A palm-sized servo needs its underside closed below the circuit board. Sizes are in mm from mid-plan at the servo's base, X along the case, Z up.

- The body above ends at Z 4.5, 40.7 × 19.7 outside, and has a rebate for a locating lip, from 0.75 to 1.75 inside the outer face and 0.9 deep. At the corners the rebate passes inside the screws, from 1.65 to 2.65 from each screw's axis.
- The board measures 35.2 × 16, with its underside at Z 3.5. Its four corners are notched for the screw posts, beyond X ±15 and Y ±4.5. Motor tabs hang through it to Z 2.7. The board must not sag when its connections are pushed.
- Four 2 mm screws, with heads 3.8 across and 1.66 high, enter from below at (±17.9, ±7.4) and clamp the whole case.
- A soft lead sleeve, 7 wide, sits on the seam at one end and is squeezed shut by this part.
- Nothing may reach below Z −3.
- Dry use, 0 to 55 °C. Make 300,000 a year.

This is a shallow tray that carries clamp load at four corners, so PA6-GF30, injection moulded, suits it. The floor is 1.2 mm thick and leaves 2.3 mm under the board for the tabs and components.

The walls are 1.65 mm thick at the seam, and a lip 0.7 mm high rises from them into the body's rebate. The lip is interrupted for 7.4 mm at the lead end, to let the sleeve through. I interrupt it at the other end too: the cover is then the same both ways round, and nobody can fit it wrongly.

Six small ledges stop 0.15 mm below the board. They catch it if it is pushed, but don't bend it when the case closes.

The screw heads sit in seats 0.6 mm deep and open to the corners. They stand 1.06 mm proud, well within the room. Deeper seats would take away clamped wall.

The model, in CadQuery:

```python
"""Bottom cover."""

import cadquery as cq

BODY_L = 40.7
BODY_W = 19.7
LOW_SEAM = 4.5
DRAFT = 0.5
CORNER_R = 1.1
EDGE_R = 0.5
SEAM_BREAK = 0.15
WALL, ROOF, INSIDE_R = 1.1, 1.2, 0.3
LIP_H = 0.7
LIP_OUT = 0.85
LIP_IN = 1.65
SCREW_X, SCREW_Y, SCREW_SEAT, POST_CORE = 17.9, 7.4, 0.6, 0.9
SCREW_HEAD = 3.8
SCREW_CLEAR = 2.2
CORNERS = [(sx, sy) for sx in (-1, 1) for sy in (-1, 1)]
SCREWS = [(sx * SCREW_X, sy * SCREW_Y) for sx, sy in CORNERS]
LEAD_IN = 0.3
BOARD_T = 1
BOARD_Z = 4.5
LEDGE_X, LEDGE_Y, LEDGE_T, LEDGE_GAP = 14.1, 7.3, 0.9, 0.15
FLANGE_W = 7


def room_plan(z, wall):
    """What lies inside a wall of this thickness and the four screw posts."""
    post = POST_CORE + wall
    x, y = BODY_L / 2 - wall, BODY_W / 2 - wall
    px, py = SCREW_X - post, SCREW_Y - post
    points = [
        (x, py), (px, py), (px, y),
        (-px, y), (-px, py), (-x, py),
        (-x, -py), (-px, -py), (-px, -y),
        (px, -y), (px, -py), (x, -py),
    ]
    plan = cq.Wire.makePolygon([cq.Vector(u, v, z) for u, v in points], close=True)

    def at_wall(v):
        return abs(v.X) > x - 0.01 or abs(v.Y) > y - 0.01

    plan = plan.fillet2D(post, [v for v in plan.Vertices() if not at_wall(v)])
    return plan.fillet2D(INSIDE_R, [v for v in plan.Vertices() if at_wall(v)])


def pending(*wires):
    return cq.Workplane("XY").newObject(wires).toPending()


def lip(z):
    """A plug that enters the next case piece from the seam at z, with a lead-in."""
    plug = pending(room_plan(z, LIP_OUT)).extrude(LIP_H - LEAD_IN)
    tip = pending(
        room_plan(z + LIP_H - LEAD_IN, LIP_OUT),
        room_plan(z + LIP_H, LIP_OUT + LEAD_IN / 2),
    ).loft(ruled=True)
    return plug.union(tip)


cover = (
    cq.Workplane("XY", origin=(0, 0, LOW_SEAM))
    .placeSketch(cq.Sketch().rect(BODY_L, BODY_W).vertices().fillet(CORNER_R))
    .extrude(-LOW_SEAM, taper=DRAFT)
    .faces("<Z").edges().fillet(EDGE_R)
    .faces(">Z").edges().chamfer(SEAM_BREAK)
)

# A lip that enters the middle case, and ledges under the board. Both ends are alike and parted for the grommet, so it fits either way round
grommet_gaps = (
    cq.Workplane("XY", origin=(0, 0, LOW_SEAM))
    .pushPoints([(-BODY_L / 2, 0), (BODY_L / 2, 0)])
    .rect(4 * LIP_IN, FLANGE_W + 0.4)
    .extrude(LIP_H)
)
cover = (
    cover.union(lip(LOW_SEAM))
    .cut(grommet_gaps)
    .cut(pending(room_plan(LOW_SEAM, LIP_IN)).extrude(LIP_H))
    .cut(pending(room_plan(LOW_SEAM, LIP_IN)).extrude(ROOF - LOW_SEAM, taper=DRAFT))
)
ledges = (
    cq.Workplane("XY", origin=(0, 0, ROOF))
    .rarray(LEDGE_X, 2 * (LEDGE_Y + WALL), 3, 2)
    .rect(LEDGE_T, 2 * WALL)
    .extrude(BOARD_Z - BOARD_T - LEDGE_GAP - ROOF, taper=DRAFT)
)
cover = cover.union(ledges)

# Seats for the screw heads, open to the corners
seat = SCREW_HEAD / 2 + 0.15
seats = (
    cq.Workplane("XY")
    .rarray(2 * (SCREW_X + seat), 2 * (SCREW_Y + seat), 2, 2)
    .rect(4 * seat, 4 * seat)
    .extrude(SCREW_SEAT)
    .edges("|Z").fillet(seat)
)
screw_holes = cq.Workplane("XY").pushPoints(SCREWS).circle(SCREW_CLEAR / 2).extrude(LOW_SEAM)
cover = cover.cut(seats).cut(screw_holes)

result = cover
```
